Background: a quadcopter's battery is strapped onto a flat laminate roof and must not slide when the craft brakes or dives. A pad goes between them.

What the pad meets, in mm from the midpoint of the rotors, with y toward the tail:
- Screw heads on the roof are 1.65 high and 5.7 across, at (±15, -83.5), (±15, -11.5) and (±11.5, 61.5). The battery must not rest on them.
- The roof has an opening 21 wide from y -108.5 to y -91.5, and four diamond openings up to 24 wide along its middle from y -81 to y 54.
- Batteries differ in length, and the pilot shifts them to balance the craft.
- The battery presses with up to 75 N.
- Sun, dust and temperatures up to 40 °C.
- 2,000 a year.

Grip and a seat clear of the screw heads are what count here. I mould the pad in EPDM, which stands sun and weather, and glue its flat underside to the roof.

It is 2 mm thick, so the battery sits 0.35 mm above the 1.65 mm heads. Less the diamond openings, the roof backs some 1,700 mm² of the pad, and the grooves leave 45% of that as tread. Under a battery as long as the pad, 75 N on some 760 mm² is only 0.1 MPa and squeezes the rubber very little. The 20 mm width leaves about 2 mm to the heads on each side.

The pad runs the whole way from the roof's opening to just short of the tail screws, which makes 145 mm. That gives the pilot the longest run for shifting a battery.

Vee grooves 0.35 mm deep cross at 45 degrees, 3 mm apart along the pad. They leave a tread of diamonds that has edges against sliding in every direction and gives dust somewhere to go.

The model, in FreeCAD:

```python
"""Battery pad. The origin is the middle of its underside, which lies on the roof at y -18.7 from the midpoint of the rotors."""

import FreeCAD as App
import Part
from FreeCAD import Vector

PAD_L = 145
PAD_W = 20
PAD_T = 2
TREAD_PITCH = 3
TREAD_DEPTH = 0.35

grooves = round((PAD_L + PAD_W) / TREAD_PITCH)
pad = Part.makeBox(PAD_W, PAD_L, PAD_T, Vector(-PAD_W / 2, -PAD_L / 2, 0))

# 90 degree vee along x, its point TREAD_DEPTH below the origin and its open side above it
profile = Part.makePolygon([
    Vector(-PAD_W, 0, -TREAD_DEPTH),
    Vector(-PAD_W, 2 * TREAD_DEPTH, TREAD_DEPTH),
    Vector(-PAD_W, -2 * TREAD_DEPTH, TREAD_DEPTH),
    Vector(-PAD_W, 0, -TREAD_DEPTH),
])
vee = Part.Face(profile).extrude(Vector(2 * PAD_W, 0, 0))

for angle in (45, -45):  # crossed vee grooves leave a diamond tread
    turned = vee.rotated(Vector(0, 0, 0), Vector(0, 0, 1), angle)
    pad = pad.cut([
        turned.translated(Vector(0, (k - (grooves - 1) / 2) * TREAD_PITCH, PAD_T))
        for k in range(grooves)
    ])

result = pad
Part.show(result)
```
